In each of a robot's three main joints the leads pass through the middle of a greased reducer, and this piece keeps grease and leads apart. From its seat on the reducer's output, measured toward the motor side, it is centred by a Ø50 bore 15 mm deep, passes a Ø54 shaft bore that spins at up to 1,041 rpm, meets a lip seal for a Ø50 shaft between 93 and 101 mm, and must end before the casting's face at 110 mm, or 108 in one joint, and before a rubber boot that reaches in to 106.5 mm in another. The seat lies in a recess Ø78 across and at least 4 deep, with three M4 threads on Ø64 and an O-ring of 50 x 2.5; a rubber insert for a 44 mm bore holds the leads in one joint, the piece turns at up to 28 rpm against its seal, and 1,200 are needed a year.

The seal's Ø50 outside and the insert's Ø44 inside leave a wall of 3 mm. The tube must run true and resist the wear of a rubber lip, so it is turned from thick C45 tube, then hardened and ground where the seal runs.

The outside is Ø49.96, which slides into the output's bore and leaves 2 mm to the spinning shaft all round. The tube reaches 106 mm beyond its seat: 5 past the seal, 0.5 short of the boot, and at least 2 short of the casting's face. Its last 3 mm taper to Ø47.6, so that it enters the lip without cutting it.

At the other end a flange of Ø76, 4 mm thick, fits even the shallowest recess. It covers the O-ring, and its three screw holes lie outside that ring, so grease can't creep out along the threads. Both mouths of the bore are chamfered for the leads, the flanged one by 2 mm.

The part in build123d (millimetres):

```python
"""Cable sleeve. The flange's free face lies on z = 0 and its seat on z = 4; z points toward the motor side."""

import math
from collections import namedtuple
from functools import cache
from build123d import *

CLEAR = {3: 3.4, 4: 4.5, 5: 5.5, 6: 6.6, 8: 9, 10: 11, 12: 13.5}
PLAY = 0.04
SLEEVE_D, SLEEVE_BORE, SLEEVE_FLANGE, SLEEVE_CIRCLE, SLEEVE_LIP = 50, 44, 76, 64, 4  # cable sleeve
SLEEVE_Z = -34
SLEEVE_LENGTH = 110
UP = (Align.CENTER, Align.CENTER, Align.MIN)
Threads = namedtuple("Threads", "face points size depth through pitch", defaults=[False, None])  # face: z points out of the metal


def polar(r, angle, centre=(0, 0)):
    return centre[0] + r * math.cos(math.radians(angle)), centre[1] + r * math.sin(math.radians(angle))


def circle_of(diameter, angles, centre=(0, 0)):
    return [polar(diameter / 2, a, centre) for a in angles]


def evenly(count, start=0):
    return [start + k * 360 / count for k in range(count)]


def turned(profile):
    """A solid of revolution about z from (r, z) points; a third number rounds that corner."""
    with BuildPart() as part:
        with BuildSketch(Plane.XZ) as sketch:
            Polygon(*(point[:2] for point in profile), align=None)
            for r, z, radius in (point for point in profile if len(point) == 3):
                fillet(sketch.vertices().sort_by_distance((r, z, 0))[0], radius)
        revolve(axis=Axis.Z)
    return part.part


def rod(d, z0, z1, mode=Mode.ADD):
    with Locations((0, 0, min(z0, z1))):
        Cylinder(d / 2, abs(z1 - z0), align=UP, mode=mode)


def bore(d, z0, z1):
    rod(d, z0, z1, Mode.SUBTRACT)


def holes(points, d, z0, z1):
    with Locations(*points):
        bore(d, z0, z1)


FLIP = Rot(180, 0, 0)
SLEEVE_THREADS = Threads(Pos(0, 0, SLEEVE_Z + SLEEVE_LIP) * FLIP, circle_of(SLEEVE_CIRCLE, evenly(3, 60)), 4, 10)
SLEEVE_OUTSIDE = [(SLEEVE_FLANGE / 2, 0), (SLEEVE_FLANGE / 2, SLEEVE_LIP), ((SLEEVE_D - PLAY) / 2, SLEEVE_LIP), ((SLEEVE_D - PLAY) / 2, SLEEVE_LENGTH - 3), (SLEEVE_D / 2 - 1.2, SLEEVE_LENGTH)]
SLEEVE_INSIDE = [(SLEEVE_BORE / 2 + 0.8, SLEEVE_LENGTH), (SLEEVE_BORE / 2, SLEEVE_LENGTH - 0.8), (SLEEVE_BORE / 2, 2), (SLEEVE_BORE / 2 + 2, 0)]


@cache
def make_cable_sleeve():
    with BuildPart() as sleeve:
        add(turned(SLEEVE_OUTSIDE + SLEEVE_INSIDE))
        holes(SLEEVE_THREADS.points, CLEAR[SLEEVE_THREADS.size], 0, SLEEVE_LIP)
    return sleeve.part


result = make_cable_sleeve()
```
